Eight wires (insulation 0.9 to 1.05 mm) are punched into this rear block of a network jack, which also shuts in the circuit board and snaps to the front housing by a push along x. Taking x from the plug face, z from the cover's outer face and y from the centre, terminals 2.2 x 0.46 mm with tips at z 5.7 stand at x 16.3, 19.5, 24.4 and 27.6, y ±5.4, under a board with its lower face at z 13.5. The housing is 14.5 mm wide, and 15.2 mm at a flange from x 10 to 10.5, with 0.5 mm barbs at x 11.7, z 11.2 to 14.5, and tenons to x 30.9 at y ±5.85 to 7.05, z 14.3 to 16.5; a contact comb 9.7 mm wide reaches x 13.1, z 7.0. The cover seats at z 8.7, its roof at z 1.5, and hooks in at x 21.95, y ±6.75, z 6.9. A 6 mm cable lies at z 7.65; jacks sit at 18 mm pitch; wires pull 50 N rearward; one million a year, V-0.

I choose PC V0, which takes the tool's blows and lets the snap walls spring. The mould opens along the towers, with slides for the sides and rear.

Two rows of five towers leave 1.2 mm wire slots. The second and fourth towers are pointed, to part a twisted pair. Ribs 0.75 mm apart at the slot's floor, on both sides of each terminal, squeeze the insulation by 0.15 to 0.3 mm.

The terminal pockets are funnels, 2.65 mm long at the tray's floor and 2.5 mm at the tips, so the tines have room to spread and the mould's thin cores stay stiff.

The side walls are about 1.1 mm thick and reach forward over the barbs. A slit in the deck back to x 14.8 frees their lower edge to spring. Sockets in the rear wall take the tenons. A cored spine over the 6.5 mm cable trough ends 0.1 mm below the board and keeps it in place.

The part in FreeCAD (millimetres):

```python
"""IDC block."""

import FreeCAD as App
import Part
from FreeCAD import Vector
from math import radians, tan

LENGTH, WIDTH, HEIGHT = 31.0, 17.0, 19.0
DRAFT = 0.5
PLAY = 0.1
END_PLAY = 0.15
EDGE = 0.3
SIDES = (1, -1)
NOSE_L = 10.0
NOSE_W = 14.5
COLLAR_X = 12.8
DECK_Z = 8.7
PLATE_Z = 17.5
HUMP_X = (26.0, 27.6)
FLANGE_W = 15.2
FLANGE_T = 0.5
PLATE_W, PLATE_END = NOSE_W, 29.7
SNAP_X = 11.7
SNAP_Z = (11.2, 14.5)
ARM_X = 14.8
ARM_Y = 6.7
TENON_Z = 16.5
RAIL_Y = (5.7, 7.2)
TRAY_Z, SPINE_X, SPINE_Y = 10.0, 13.7, 4.65
OPENING_W = 10.1
BOARD_Z = 13.5
BOARD_T = 0.8
BOARD_TOP = BOARD_Z + BOARD_T
MORTISE_Z = (BOARD_TOP - PLAY, TENON_Z + PLAY)
SNAP_WINDOW = (SNAP_X - PLAY, COLLAR_X), (SNAP_Z[0] - PLAY, SNAP_Z[1] + PLAY)
SLOT_X, SLOT_W = (16.3, 19.5, 24.4, 27.6), 1.2
PINCH_W, PINCH_L, PINCH_Y, PINCH_Z = 0.75, 0.4, (3.75, 6.85), 5.2  # ribs that grip insulation of 0.9 to 1.05
IDC_T = 0.46
IDC_W = 2.2
IDC_Y = 5.4
IDC_TIP = 5.7
TOWER_Y, TOWER_Z, PEAK_Z, CABLE_D, CABLE_Z, WALL = (3.5, 7.15), 3.0, (2.4, 4.2), 6.5, 7.65, 1.1
IDC_AT = {pin: (x, s * IDC_Y) for s, row in zip(SIDES, ((2, 1, 4, 5), (8, 7, 6, 3))) for pin, x in zip(row, SLOT_X)}
CAP_X = 12.9
SKIRT_Y = 7.25
WINDOW_W = 2.0
CAP_HOOK = 0.5
CAP_HOOK_Z = 6.9
CAP_MID = (CAP_X + LENGTH) / 2
WINDOW_X = (CAP_MID - WINDOW_W / 2, CAP_MID + WINDOW_W / 2)
BACK = [(HUMP_X[1], HEIGHT, 2), (HUMP_X[0], PLATE_Z, 2), (NOSE_L, PLATE_Z, 0.4)]  # the block's top line, level with the housing's plate between its walls


def lean(depth, angle=DRAFT):
    return depth * tan(radians(angle))


def extrusion(points, direction):
    """A solid on the closed polygon through the points."""
    return Part.Face(Part.makePolygon(points + points[:1])).extrude(direction)


def rectangle(x, y, z, length, width):
    """A level rectangular wire, centred on x, y."""
    dx, dy = length / 2, width / 2
    points = [Vector(x - dx, y - dy, z), Vector(x + dx, y - dy, z), Vector(x + dx, y + dy, z), Vector(x - dx, y + dy, z)]
    return Part.makePolygon(points + points[:1])


def prism(x, y, z, taper=0):
    """A block on the rectangle x, y at z[0]; a positive taper narrows it on the way to z[1]."""
    (x0, x1), (y0, y1), (z0, z1) = sorted(x), sorted(y), z
    d = lean(abs(z1 - z0), taper)
    side = extrusion(
        [Vector(px, -2 * WIDTH, pz) for px, pz in ((x0, z0), (x1, z0), (x1 - d, z1), (x0 + d, z1))],
        Vector(0, 4 * WIDTH, 0),
    )
    end = extrusion(
        [Vector(0, py, pz) for py, pz in ((y0, z0), (y1, z0), (y1 - d, z1), (y0 + d, z1))],
        Vector(2 * LENGTH, 0, 0),
    )
    return side.common(end)


def terminal_pocket(x, y):
    """A funnel from the tray's floor, which leaves the tines room to spread."""
    mouth = rectangle(x, y, TRAY_Z, IDC_W + 0.45, 1.3)
    bottom = rectangle(x, y, IDC_TIP - 0.3, IDC_W + 0.3, IDC_T + 0.2)
    return Part.makeLoft([mouth, bottom], True, True)


def pinch_rib(x, y, s):
    """A rib with a lead-in, on one side of the wire slot at x."""
    crest, root = x + s * PINCH_W / 2, x + s * (SLOT_W / 2 + PLAY)
    outline = [(root, DECK_Z), (crest, DECK_Z), (crest + s * lean(DECK_Z - PINCH_Z), PINCH_Z), (root, PEAK_Z[1])]
    return extrusion([Vector(px, y - PINCH_L / 2, pz) for px, pz in outline], Vector(0, PINCH_L, 0))


inner, front, rear = PLATE_W / 2 + PLAY, CAP_X + EDGE, PLATE_END + END_PLAY
starts, ends = [front, *(x + SLOT_W / 2 for x in SLOT_X)], [*(x - SLOT_W / 2 for x in SLOT_X), LENGTH - EDGE]

# tray: deck, side walls that reach forward as snap arms, rear wall
profile = [(NOSE_L, DECK_Z, 0.5), (LENGTH, DECK_Z, 0.4), (LENGTH, HEIGHT, 0.4), *BACK]
block = extrusion([Vector(x, -WIDTH / 2, z) for x, z, r in profile], Vector(0, WIDTH, 0))
for x, z, r in profile:
    corner = Vector(x, 0, z)
    edge = min(block.Edges, key=lambda e: e.CenterOfMass.distanceToPoint(corner))
    block = block.makeFillet(r, [edge])
block = block.makeFillet(EDGE, [e for e in block.Edges if abs(abs(e.CenterOfMass.y) - WIDTH / 2) < 1e-5])

upper = inner + lean(TRAY_Z - DECK_Z)
flange = FLANGE_W / 2 + PLAY
block = block.cut(prism((0, COLLAR_X), (-inner, inner), (DECK_Z, HEIGHT), -DRAFT))
block = block.cut(prism((0, NOSE_L + FLANGE_T + PLAY), (-flange, flange), (DECK_Z, HEIGHT), -DRAFT))
block = block.cut(prism((0, rear - lean(HEIGHT - TRAY_Z) / 2), (-upper, upper), (TRAY_Z, HEIGHT), -DRAFT))

# a cored spine over the cable trough shuts the board in; the deck ahead of it makes room for the comb
core_x = (SPINE_X + WALL, rear - 0.5)
core_top = CABLE_Z + CABLE_D / 2 + WALL
core_wires = []
for z, radius in ((BOARD_Z, 0.5), (core_top, 0.5 - lean(BOARD_Z - core_top, 2))):
    centres = rectangle(sum(core_x) / 2, 0, z, core_x[1] - core_x[0] - 2 * 0.5, 2 * (SPINE_Y - WALL - 0.5))
    core_wires.append(Part.Face(centres).makeOffset2D(radius).Wires[0])
core = Part.makeLoft(core_wires, True, True)
trough = Part.makeCylinder(
    CABLE_D / 2, LENGTH - SPINE_X - WALL, Vector(SPINE_X + WALL, 0, CABLE_Z), Vector(1, 0, 0)
)
block = block.cut(prism((0, SPINE_X), (-OPENING_W / 2, OPENING_W / 2), (DECK_Z, TRAY_Z)))
block = block.fuse(prism((SPINE_X, rear + PLAY), (-SPINE_Y, SPINE_Y), (TRAY_Z, BOARD_Z - PLAY), DRAFT))
block = block.cut(core)
block = block.cut(trough)

for s in SIDES:
    y0, y1 = s * TOWER_Y[0], s * TOWER_Y[1]
    # window for the housing's barb and mortise for its tenon, both covered by a label stuck round the rear and sides
    block = block.cut(prism(SNAP_WINDOW[0], (s * NOSE_W / 2, s * WIDTH), SNAP_WINDOW[1]))
    block = block.cut(prism((PLATE_END, LENGTH), (s * RAIL_Y[0], s * RAIL_Y[1]), MORTISE_Z))
    # a slit in the deck lengthens the snap arm
    block = block.cut(prism((0, ARM_X), (s * ARM_Y, s * inner), (DECK_Z, TRAY_Z), -DRAFT))
    # five towers; the second and fourth are pointed, to part a pair
    for k, (x0, x1) in enumerate(zip(starts, ends)):
        eaves, top, slope = (PEAK_Z[1], PEAK_Z[0], 27) if k % 2 else (TOWER_Z + EDGE, TOWER_Z, 45)
        step = lean(DECK_Z - eaves)
        block = block.fuse(prism((x0, x1), (y0, y1), (DECK_Z, eaves), DRAFT))
        block = block.fuse(prism((x0 + step, x1 - step), (y0 + s * step, y1 - s * step), (eaves, top), slope))
    # seat for the cap's hook
    root = s * (SKIRT_Y - CAP_HOOK - 0.05)
    outline = [(s * SKIRT_Y, CAP_HOOK_Z - 0.6), (root, CAP_HOOK_Z), (root, DECK_Z), (s * SKIRT_Y, DECK_Z)]
    seat = extrusion([Vector(WINDOW_X[0] - PLAY, y, z) for y, z in outline], Vector(WINDOW_W + 2 * PLAY, 0, 0))
    block = block.cut(seat)

for x in SLOT_X:
    for row in SIDES:
        for y in PINCH_Y:
            for s in SIDES:
                block = block.fuse(pinch_rib(x, row * y, s))

for x, y in IDC_AT.values():
    block = block.cut(terminal_pocket(x, y))

result = block.removeSplitter()
Part.show(result)
```
